A lead runs over the top of a motor and has to be tied down there. Design the anchor for the cable tie.

It sits on a flat painted pad with one M3 thread, 4.6 deep, which is the datum. The screw's head is 5.6 across. The pad's edge is 5.5 beyond the thread on the outer side. On the inner side there is 25 free. Toward the motor's rear, a neighbouring foot leaves 9.5 from the thread. Ties are up to 3.6 wide and 1.2 thick. The installer decides how the lead runs, so a tie must go through in either direction, with the anchor already screwed down. It carries the lead's weight and a tug by hand, in oil splash. Quantity: 10,000 a year.

The material is PA6-GF30. It withstands oil, and its glass fibre lets it bear a hard tug on the tie, for which unfilled PA6 is too weak (see the end). At 10,000 a year a small mould pays, and it makes both tie passages without further work.

The part is a tab and a bridge in line. The tab is 2.5 mm thick, for the screw. The bridge runs inward from 5.5 to 13.5 mm from the screw, where there is room, and stands 5 mm high, with side walls of 2 mm and a roof of 1.4 mm. One tunnel, 4.8 mm wide, runs lengthwise and comes out through the slope above the tab, so the tie clears the screw's head. A second, 4 mm wide with 1.7 mm of clear height, crosses it.

Both tunnels are open at the underside, so plain cores form them. A sill 0.9 mm high and wide runs round the foot. With it the part measures 10.6 × 19.7 mm and ends 5.3 mm beyond the screw, inside the pad's edge.

The tug by hand sets the side walls and the material. The bridge hangs on the tab by two strips, 2 × 2.5 mm, one on each side of the tie's way out. A tug of 50 N straight up at the bridge's middle, 6 mm from the tab, bends them with 300 N mm. With the sill their section modulus is 4.56 mm³, so the stress is 66 MPa, and PA6-GF30 bears about 100 MPa when moist. Side walls of 1.4 mm would give 3.3 mm³ and 91 MPa, which leaves hardly any margin. Unfilled PA6 yields at about 45 MPa when moist, too little for either wall.

CAD program (CadQuery, mm):

```python
"""Tie saddle. A bridge for a cable tie, open both ways, with a screw tab and a sill all round; the screw is at the origin."""

import cadquery as cq

M3_CLEAR = 3.4
SADDLE_W = 8.8
SADDLE_TOP = 5
SADDLE_WALL, SADDLE_ROOF = 2, 1.4  # in PA6-GF30, side walls of 2 bear a hard tug on the tie
SADDLE_BRIDGE, SADDLE_TAB_T, SADDLE_SILL = (-13.5, -5.5), 2.5, 0.9  # the bridge's ends count from the screw

near, far = SADDLE_BRIDGE
length = SADDLE_W / 2 - near
middle = (SADDLE_W / 2 + near) / 2

plan = cq.Sketch().rect(SADDLE_W, length).vertices().fillet(1).reset()
saddle_block = cq.Workplane("XY", origin=(0, middle, 0)).placeSketch(plan).extrude(SADDLE_TOP, taper=1)

base = (
    cq.Sketch()
    .rect(SADDLE_W + 2 * SADDLE_SILL, length + 2 * SADDLE_SILL)
    .vertices()
    .fillet(1 + SADDLE_SILL)
    .reset()
)
sill = (
    cq.Workplane("XY", origin=(0, middle, 0))
    .placeSketch(base)
    .extrude(SADDLE_SILL, taper=3)
    .cut(saddle_block)
)

above_tab = (
    cq.Workplane("YZ")
    .polyline([(far, SADDLE_TOP), (far + 2, SADDLE_TAB_T), (SADDLE_W, SADDLE_TAB_T), (SADDLE_W, SADDLE_TOP)])
    .close()
    .extrude(SADDLE_W, both=True)
)
tunnel = (
    cq.Workplane("XY", origin=(0, (near - 5 + far + 0.5) / 2, 0))
    .rect(SADDLE_W - 2 * SADDLE_WALL, far + 0.5 - near + 5)
    .extrude(SADDLE_TOP - SADDLE_ROOF, taper=1)
)
tunnel_mouth = cq.Workplane("XY", origin=(0, far + 1, 0)).box(SADDLE_W - 2 * SADDLE_WALL, 2, 2 * SADDLE_TOP)
cross_tunnel = (
    cq.Workplane("XY", origin=(0, (near + far) / 2, 0))
    .rect(2 * SADDLE_W, 4)
    .extrude(SADDLE_SILL + 1.7, taper=1)
)
screw_hole = cq.Workplane("XY").circle(M3_CLEAR / 2).extrude(SADDLE_TOP, both=True)

result = (
    saddle_block
    .cut(above_tab)
    .cut(tunnel)
    .cut(tunnel_mouth)
    .cut(cross_tunnel)
    .union(sill)
    .cut(screw_hole)
)
```
